A robotic mower's battery sits in a bay that opens downward and is closed by a screwed hatch. This part keeps water out of the bay.

- The bay's mouth is 83 mm square with 6 mm corner radii.
- Round it, in the chassis face, runs a groove 5.8 mm wide and 2 mm deep. Its inner wall lies 1.2 mm outside the mouth.
- The hatch is flat there and closes hard against the chassis face.
- Four hatch screws stand outside the groove, 104 × 76 mm apart.
- Hose jets to IPX5, mud and wet grass; the hatch is opened a few times in the mower's life.
- 30,000 a year.

The hatch closes face to face, so the groove's 2 mm depth sets the squeezed height. I choose closed-cell sponge 3 mm thick, which is squeezed by a third. Solid rubber would need far more force than four screws in plastic can spread over sides of about 90 mm.

The band is 3.8 mm wide in the 5.8 mm groove, and the spare 2 mm lets it spread. Its inner edge follows the groove's inner wall, 1.2 mm outside the mouth, so the ring is 85.4 mm square inside and 93 mm outside. The corners follow the bay's, which keeps the band equally wide all round.

A flat ring of one thickness is cut from sheet with a steel-rule die. That needs no mould.

The model, in CadQuery:

```python
"""Hatch gasket. Its lower face is z = 0; y counts from the mower's rear axle, so the middle of the bay's mouth lies at y = 9."""

import cadquery as cq

GASKET_T = 3
GASKET_W = 3.8
GASKET_LAND = 1.2
BAY_Y = 9
BAY_SIZE = 83
BAY_R = 6


def bay_block(grow, thick=GASKET_T):
    """The bay's rounded square, grown on every side."""
    size = BAY_SIZE + 2 * grow
    return (
        cq.Workplane("XY", origin=(0, BAY_Y, 0))
        .rect(size, size)
        .extrude(thick)
        .edges("|Z")
        .fillet(BAY_R + grow)
    )


result = bay_block(GASKET_LAND + GASKET_W).cut(bay_block(GASKET_LAND))
```
